To limit torque, each pump regulator adds up three pressures on one small stepped piston. We need the cylinder for that piston. Lengths are from the regulator's front cover.

The piston measures 4.97 mm up to 15 mm, 6.07 mm up to 31 mm and 6.97 mm from there to its end at 53 mm. This is its rest position, against the cover; it moves 6 mm rearward. A control signal of up to 39 bar acts on its front end. The other unit's delivery must act on the first step and this unit's own on the second, both at up to 343 bar.

The iron body offers a 24.00 mm bore, 52 mm deep. The other delivery breaks into its side at 14 mm, its own at 30 mm. Behind the bore the oil is drained. The pressures must not mix, and the piston must move freely under a few newtons. Mineral oil, -20 to 95 °C. The pumps take 3,000 a year.

Three bores in line, 5, 6.1 and 7 mm, fit the piston with 0.03 mm of play. Rubber seals would add friction and blur the point at which limiting starts, so close fits do the sealing. For that the case is turned from 16MnCr5, case-hardened, ground and honed.

The bores step up at 12 and 28 mm, 3 mm before the piston's own steps. The 4 mm cross ports, at 14 and 30 mm, begin right at the bores' steps. Oil therefore reaches each step of the piston already at rest. With the piston fully rearward, 6 mm of the small bore, 7 mm of the middle one and 15 mm of the large one still seal.

Outside, the case is 23.98 mm, with 0.02 mm of play. Grooves 5 mm wide and 2 mm deep lead oil round to the ports, so its angle doesn't matter. Between them 11 mm of close fit keep the two deliveries apart. At 51.7 mm it is 0.3 mm shorter than its bore, so the cover doesn't squeeze it.

The model, in FreeCAD:

```python
"""Compensator case.

Its axis is z, which runs rearward. The front cover's face is at z = 70 (BODY_X), so take 70 off for lengths from the cover.
"""

import FreeCAD as App
import Part
from FreeCAD import Vector

OWN_X = 100
OTHER_X = 84
BODY_X = 70
SLEEVE_D = 24
CASE_END = 122
COMPENSATOR_STEPS = (5, 6.1, 7)  # two equal rings and an end face
NEAR = Vector(0, -1, 0)

SLEEVE_X = BODY_X + 0.3
SLEEVE_PLAY = 0.02

# Sleeve with a chamfer at each end
case = Part.makeCylinder((SLEEVE_D - SLEEVE_PLAY) / 2, CASE_END - SLEEVE_X, Vector(0, 0, SLEEVE_X))
case = case.makeChamfer(0.3, [e for e in case.Edges if isinstance(e.Curve, Part.Circle)])

# Stepped bore
stations = (SLEEVE_X, OTHER_X - 2, OWN_X - 2, CASE_END)
for d, start, end in zip(COMPENSATOR_STEPS, stations, stations[1:]):
    case = case.cut(Part.makeCylinder(d / 2, end - start, Vector(0, 0, start)))

# Grooves round the outside, each with a cross port
for x in (OTHER_X, OWN_X):
    base = Vector(0, 0, x - 2.5)
    groove = Part.makeCylinder(SLEEVE_D / 2 + 1, 5, base).cut(Part.makeCylinder(20 / 2, 5, base))
    case = case.cut(groove)
for x in (OTHER_X, OWN_X):
    case = case.cut(Part.makeCylinder(4 / 2, SLEEVE_D, Vector(0, SLEEVE_D / 2, x), NEAR))

result = case
Part.show(result)
```
